Once the coils lie in a motor's 24 stator slots, each slot's open mouth must be shut, so that no wire can reach the rotor, which turns at 18,000 rpm with its surface 24.7 mm from the axis, or touch the steel beside the mouth; the wires are fed from an inverter link of 380 × √2 = 537 V. The mouth is 2 mm wide and opens into the slot at 26 mm from the axis; there the insulating liner on the slot's side walls leaves 3.7 mm of width, growing to 4.6 mm at 29.5 mm, and the wires need the rest. The part slides in from one end together with the coils, along 140 mm of steel, and the coils start to turn 3 mm beyond each end; windings reach 140 °C, and 72,000 parts are needed a year.

This part must close a 2 mm gap and also insulate, within the magnetic field and at 140 °C. Aramid paper does both, and carries no eddy currents. It is cut with a steel-rule die and creased hot into a U.

The floor of the U lies across the mouth and rests on the steel at both sides, on a flat of about 0.3 mm a side. A flat strip would only butt against the liner, and a wire would be one paper thickness from bare steel at each edge. The legs therefore run 3.5 mm up inside the liner, so that leakage has to creep along that overlap. They spread with the slot's walls, and they stiffen the thin paper while it is pushed in.

At 0.25 mm thick, the U takes only about 2.5 mm² from the wires. The bends have a 0.6 mm outside radius. The length of 145 mm covers the edges of the steel by 2.5 mm at each end and stops short of the turning coils.

The model, in FreeCAD:

```python
"""Slot wedge."""

from math import cos, radians, tan
import FreeCAD as App
import Part
from FreeCAD import Vector

CORE_L = 140
SLOTS = 24
SLOT_IN = 26
TOOTH = 2.6
LINER_T, LINER_OVER, WEDGE_T, WEDGE_LAP, WEDGE_R = 0.25, 2.5, 0.25, 3.5, 0.6
WEDGE_L = CORE_L + 2 * LINER_OVER


def slope(angle):
    return tan(radians(angle))


def slot_half_width(x, inset=0):
    return x * slope(180 / SLOTS) - (TOOTH / 2 + inset) / cos(radians(180 / SLOTS))


def stator_slot(inset=0, start=SLOT_IN):
    """The room between two parallel-sided teeth, as far out as the wedge laps."""
    flank = [(x, slot_half_width(x, inset)) for x in (start, SLOT_IN + WEDGE_LAP)]
    points = [Vector(x, -y, 0) for x, y in flank] + [Vector(x, y, 0) for x, y in flank[::-1]]
    face = Part.Face(Part.makePolygon(points + points[:1]))
    return face.extrude(Vector(0, 0, WEDGE_L))


def lined_slot(wall=0):
    """The room inside the liner, or inside a further wall, rounded at the mouth."""
    start = SLOT_IN + wall
    room = stator_slot(LINER_T + wall, start)
    mouth = [
        e for e in room.Edges
        if abs(e.CenterOfMass.x - start) < 0.01 and abs(e.CenterOfMass.z - WEDGE_L / 2) < 0.01
    ]
    return room.makeFillet(WEDGE_R - wall, mouth)


# a U that shuts the slot's mouth; its legs lap inside the liner's
wedge = lined_slot().cut(lined_slot(WEDGE_T))

result = wedge
Part.show(result)
```
